This is the turning half of a coffee grinder's burr pair, needed 1,500 times a year. Take z = 0 at the lower edge of the fixed ring, whose bore has radii of 19.7 mm there, 18.2 at z = 4 and 14.8 at z = 24, with 30 fine teeth and ten pockets. The part sits on a 9.45 mm spindle with a 4 mm cross hole at z = 25 in the middle setting. The spindle turns clockwise seen from above; it lifts 1.25 mm to close the exit gap and drops 2 mm to open it to 1.3 mm, where the part must land on a bush flange 15 mm across at z = 1. Below the flange is an 18 to 19 mm boss, and a bar at z = −5. Beans are about 7 mm thick. Torque peaks at 4 N m, or 19 N m if a stone jams.

The teeth need hardness and the coffee needs a clean surface, so I choose 420 stainless steel, investment cast with its teeth, hardened and ground.

The gap must change by 1.3 mm over 3.25 mm of lift, which sets the taper: 0.4 mm of radius per millimetre, from 40 mm diameter at the bottom. Four deep left-hand flutes draw whole beans in and drive them down as the cone turns clockwise. Then 28 fine teeth take over, and fade to about 0.2 mm deep at the exit, where the ground lands set the grain size.

A hollow 22 mm wide and 5 mm deep underneath covers the bush and boss, keeps grounds off them, and lands on the flange at the coarse end.

A 16 mm neck on top takes the cross pin. In a jam each side carries 19 N m / 9.45 mm = 2 kN, or about 155 MPa on the neck's 3.25 mm wall. The corner below the neck is sharp, so I will check it for quench cracks.

The part in CadQuery (millimetres):

```python
"""Cone burr. Here z = 0 is the cone's own lower edge, which in the middle setting is 2 mm below the ring's."""

import math

import cadquery as cq

CONE_H, CONE_R, CONE_TAPER, CONE_NECK_D, CONE_NECK_H = 22, 20, 0.4, 16, 10
SKIRT_D, SKIRT_H = 22, 5  # the hollow under the cone, which keeps the grounds off the tip bush
FLUTES = (4, -21, -132, (-90, 35), [(18.6, 5.2), (13.6, 10), (10.8, 14), (9.2, 18), (8.2, 22.5)])
CONE_GROOVES = (28, -21, -132, (-65, 45), [(20.1, -0.5), (17.6, 5), (14.9, 11), (12.6, 17), (10.5, 22.5)])
SPINDLE_BORE = 9.5
PIN_D = 4


def polar(radius, angle):
    return (radius * math.cos(math.radians(angle)), radius * math.sin(math.radians(angle)), 0)


def turn(angle):
    return cq.Location((0, 0, 0), (0, 0, 1), angle)


def grooves(count, start, lead, flanks, rows, reach):
    """Helical vee grooves round a burr."""
    vee = cq.Wire.makePolygon(
        [(0, 0, 0), polar(reach, flanks[0]), polar(reach, sum(flanks) / 2), polar(reach, flanks[1])],
        close=True,
    )
    groove = cq.Solid.makeLoft([vee.moved(turn(360 * z / lead) * cq.Location((r, 0, z))) for r, z in rows])
    return [groove.moved(turn(start + 360 * k / count)) for k in range(count)]


stock = 0

blank = cq.Solid.makeCone(CONE_R + stock, CONE_R - CONE_TAPER * CONE_H + stock, CONE_H)  # ground lands
cone = cq.Workplane(obj=blank.cut(*grooves(*CONE_GROOVES, 2.8))).clean()  # finishing teeth
cone = cq.Workplane(obj=cone.val().cut(*grooves(*FLUTES, 12))).clean()  # breaking teeth
cone = cone.union(cq.Workplane("XY").circle(CONE_NECK_D / 2).extrude(CONE_H + CONE_NECK_H))
if not stock:
    skirt = cq.Workplane("XY").circle(SKIRT_D / 2).extrude(SKIRT_H).faces(">Z").edges().fillet(1)
    bore = cq.Workplane("XY").circle(SPINDLE_BORE / 2).extrude(CONE_H + CONE_NECK_H)
    pin = (
        cq.Workplane("YZ", origin=(0, 0, CONE_H + CONE_NECK_H / 2))
        .circle(PIN_D / 2)
        .extrude(CONE_NECK_D, both=True)
    )
    cone = cone.cut(skirt).cut(bore).cut(pin)

result = cone
```
